- The live end of a wire feeder: joins welding current, gas and wire to the torch cable.
- Datum: where the wire leaves the front face. x forward, y toward the mounting wall, z up.
- Cable pin: 14 diameter, 38 long, entering along x. Its gas inlet is at x −27, between two O-rings. It must be held by one screw from above.
- Wire guide: 6 mm, pressed 13 deep into the rear, on the wire's line.
- Wall at y 22: two M6 screws at x −46, z −20 and 16. The wall ends at x −36; a ledge below is at z −32.
- Lug bolt M10 at x −13, z −20, and an M5 gas nipple, both from +y.
- M6 spring stud, upright, at x −46, y 0.
- Front shield: M4 at (y −4, z −24) and (14, 21).
- Behind: a 46 mm gear, axis at x −80, z −20. Above: an arm at z 35.
- 300 A at 60% duty. 300 a year.

One solid block does the work of a clamp, a busbar and a gas manifold, with no joints between them to heat or leak. Free-cutting brass conducts well enough: the current goes in under the lug and out to the pin close by, and the lug's ring, 18 mm outside and 10.5 mm inside, carries the equivalent of 232 A on 168 mm², at about 1.4 A/mm². The connections set its size, not the current.

The block is milled from bar on all sides, since 34 × 60 mm is no usual stock size. It is 55 mm long, which leaves 2 mm to the gear behind. The pin's bore is 40 deep and meets the 20 deep guide seat from the rear, so the wire passes straight through.

An M8 thread 9 mm behind the front takes the set screw that presses the pin against the bore. A 3 mm hole leads gas to x −27. On its way in, the pin drags both O-rings past the mouth of the M8 thread, and the rear one past the gas hole too. The rings are 15 mm across when free, so in the 14 mm bore they bulge up to 0.5 mm into each hole, and a sharp edge there would cut them. Both mouths are therefore rounded by 0.5 mm, from inside the bore, once the thread is tapped. The lug bolt gets 16 mm of thread and lies beyond the end of the wall, where a key reaches it. All cross holes are drilled in one jig.

The model, in build123d:

```python
"""Power block. The brief's datum lies at (-32, 0, 200) here; the axes point the same ways."""

from typing import NamedTuple
from build123d import *

UP = (0, 0, 1)
FRONT = (1, 0, 0)
BACK = (-1, 0, 0)
FAR = (0, 1, 0)
PITCH = {3: 0.5, 4: 0.7, 5: 0.8, 6: 1, 8: 1.25, 10: 1.5, 12: 1.75, 14: 2, 16: 2, 20: 2.5}  # ISO 261 coarse
TAP_DRILL = {3: 2.5, 4: 3.3, 5: 4.2, 6: 5, 8: 6.8, 10: 8.5, 12: 10.2, 14: 12}
CLEAR = {3: 3.4, 4: 4.5, 5: 5.5, 6: 6.6, 8: 9, 10: 11, 12: 13.5, 14: 15.5, 16: 18}  # ISO 273


class Holes(NamedTuple):
    """Like holes. Kinds: through, blind, flat (a counterbore or spot face), ream, pin (blind, reamed in a jig), tap, tap through."""

    spots: list
    out: tuple
    d: float
    depth: float
    kind: str = "through"

    def seats(self, grip=0.0):
        return [Plane(Vector(p) + Vector(self.out) * grip, z_dir=self.out).location for p in self.spots]

    def above(self, height, d, depth, kind="through"):
        return Holes([tuple(s.position) for s in self.seats(height)], self.out, d, depth, kind)

    def clearance(self, grip):
        return self.above(grip, CLEAR[self.d], grip)

    def from_behind(self):
        return self.above(-self.depth, self.d, self.depth, self.kind)._replace(out=tuple(-v for v in self.out))

    def placed(self, place):
        planes = [Plane(place * seat) for seat in self.seats()]
        return self._replace(spots=[tuple(plane.origin) for plane in planes], out=tuple(planes[0].z_dir))

    def drilled(self):
        return self.depth + {"tap": 3 * PITCH.get(self.d, 0), "ream": 2}.get(self.kind, 0)

    def threads(self):
        return [{"male": False, "d": self.d, "pitch": PITCH[self.d], "from": list(a.position), "to": list(b.position)} for a, b in zip(self.seats(), self.seats(-self.depth))]


class Bore(NamedTuple):
    """A stepped bore: (diameter, depth) from the mouth inward. The diameters in fits have a lead-in."""

    at: tuple
    out: tuple
    steps: list
    fits: tuple = ()


def on_x(x, spots):
    return [(x, y, z) for y, z in spots]


def on_y(y, spots):
    return [(x, y, z) for x, z in spots]


def on_z(z, spots):
    return [(x, y, z) for x, y in spots]


def facing(at, out):
    return Plane(at, z_dir=out)


ELBOW_OFFSET = 200
ORIGIN = Location()
LEAD = 0.8
FEEDER = ((-242, -68), (-20, 35), (107, 228))
FEED_CENTRE = -148
FEED_BAY = 61
FEED_WALL = 22
KNOB_REACH = 70


def paired(reach, v):
    """Two spots, so far behind and before the feeder's middle."""
    return [(FEED_CENTRE - reach, v), (FEED_CENTRE + reach, v)]


FEED_BACK = FEED_CENTRE - FEED_BAY
FEED_FRONT = FEED_CENTRE + FEED_BAY
POWER_BLOCK = ((FEED_FRONT, -32), (-12, FEED_WALL), (168, FEEDER[2][1]))
FEEDER_NOSE = POWER_BLOCK[0][1]
STUD_TAPS = [Holes(on_z(FEEDER[2][1], [spot]), UP, 6, 12, "tap") for spot in paired(KNOB_REACH, 0)]
GUIDE_SEATS = [Holes([(x, 0, ELBOW_OFFSET)], out, 6, 20, "pin") for x, out in ((FEED_BACK, FRONT), (FEED_FRONT, BACK))]
POWER_BLOCK_TAPS = Holes(on_y(FEED_WALL, [(-78, 180), (-78, 216)]), FAR, 6, 9, "tap")
SHIELD_TAPS = Holes(on_x(FEEDER_NOSE, [(-4, 176), (14, 221)]), FRONT, 4, 7, "tap")
PIN_D = 14
PIN_LONG = 38
PIN_RING = 11
PIN_GALLERY = (PIN_RING, -29, -25)
PIN_GAS_HOLE = Holes([(PIN_RING / 2, 0, sum(PIN_GALLERY[1:]) / 2)], FRONT, 3, PIN_RING)
FEEDER_SOCKET = Pos(FEEDER_NOSE, 0, ELBOW_OFFSET) * Rot(0, 90, 0)
PIN_SOCKET = Bore(tuple(FEEDER_SOCKET.position), FRONT, [(PIN_D, PIN_LONG + 2)], (PIN_D,))
PIN_SCREW_TAP = Holes([(FEEDER_NOSE - 9, 0, POWER_BLOCK[2][1])], UP, 8, POWER_BLOCK[2][1] - ELBOW_OFFSET - 5, "tap through")  # its screw presses the pin into the power block
GAS_PORT = Holes([(FEEDER_NOSE + PIN_GAS_HOLE.spots[0][2], FEED_WALL, ELBOW_OFFSET)], FAR, 5, 6, "tap")
GAS_WAY = GAS_PORT.above(0, PIN_GAS_HOLE.d, FEED_WALL - 5)
MOUTH_ROUND = 0.5  # where thread and gas hole open into the pin's bore: the pin's O-rings bulge so far into them
INLET_STUD = 26
INLET_TAP = Holes([(0, 0, INLET_STUD)], UP, 10, 16, "tap")
FEEDER_TERMINAL_TAP = Holes([(-45, FEED_WALL, 180)], FAR, INLET_TAP.d, INLET_TAP.depth, "tap")


def spun(section, place=ORIGIN, mode=Mode.ADD):
    """Revolves a half section about z. Its corners are (diameter, z) or (diameter, z, radius)."""
    with BuildPart() as body:
        with BuildSketch(Plane.XZ) as half:
            with BuildLine():
                Polyline([(d / 2, z) for d, z, *_ in section], close=True)
            make_face()
            for d, z, r in (corner for corner in section if len(corner) == 3):
                fillet(half.vertices().sort_by_distance((d / 2, z))[0], r)
        revolve(axis=Axis.Z)
    add(place * body.part, mode=mode)


def drill(*patterns):
    cutters = []
    for holes in patterns:
        d, deep = TAP_DRILL[holes.d] if holes.kind == "tap" else holes.d - 0.2 * (holes.kind == "ream"), holes.drilled()
        point = 0.18 * d * (holes.kind in ("tap", "ream", "blind"))  # 140 degree drill point
        over = 12 * (holes.kind == "flat")
        with BuildPart() as cutter:
            spun([(0, over), (holes.d, over), (holes.d, -holes.depth), *([(d, -holes.depth), (d, -deep)] if deep > holes.depth else []), (0, -deep - point)])
        cutters += [seat * cutter.part for seat in holes.seats()]
    add(cutters, mode=Mode.SUBTRACT)


def bore(*bores):
    with BuildPart() as cutters:
        for at, out, steps, fits in bores:
            section, top = [(0, 0)], 0
            for d, depth in steps:
                section += [(d + 2 * LEAD, -top), (d, -top - LEAD), (d, -depth)] if d in fits else [(d, -top), (d, -depth)]
                top = depth
            spun(section + [(0, -top)], facing(at, out).location * Rot(0, 0, 180))  # half a turn keeps the bore's seam clear of the rounded mouths
    add(cutters.part, mode=Mode.SUBTRACT)


def block(x, y, z, mode=Mode.ADD):
    """A box between pairs of coordinates."""
    with Locations((min(x), min(y), min(z))):
        Box(*(abs(b - a) for a, b in (x, y, z)), align=Align.MIN, mode=mode)


with BuildPart() as part:
    block(*POWER_BLOCK)
    bore(PIN_SOCKET)
    drill(PIN_SCREW_TAP, GAS_PORT, GAS_WAY, FEEDER_TERMINAL_TAP, STUD_TAPS[1], GUIDE_SEATS[1], POWER_BLOCK_TAPS, SHIELD_TAPS)
    for way in (PIN_SCREW_TAP, GAS_WAY):  # the O-rings slide past these mouths
        end = way.seats(-way.depth)[0].position
        fillet([edge for edge in part.edges() if (edge @ 0.5 - end).length < way.d], MOUTH_ROUND)

result = part.part
```
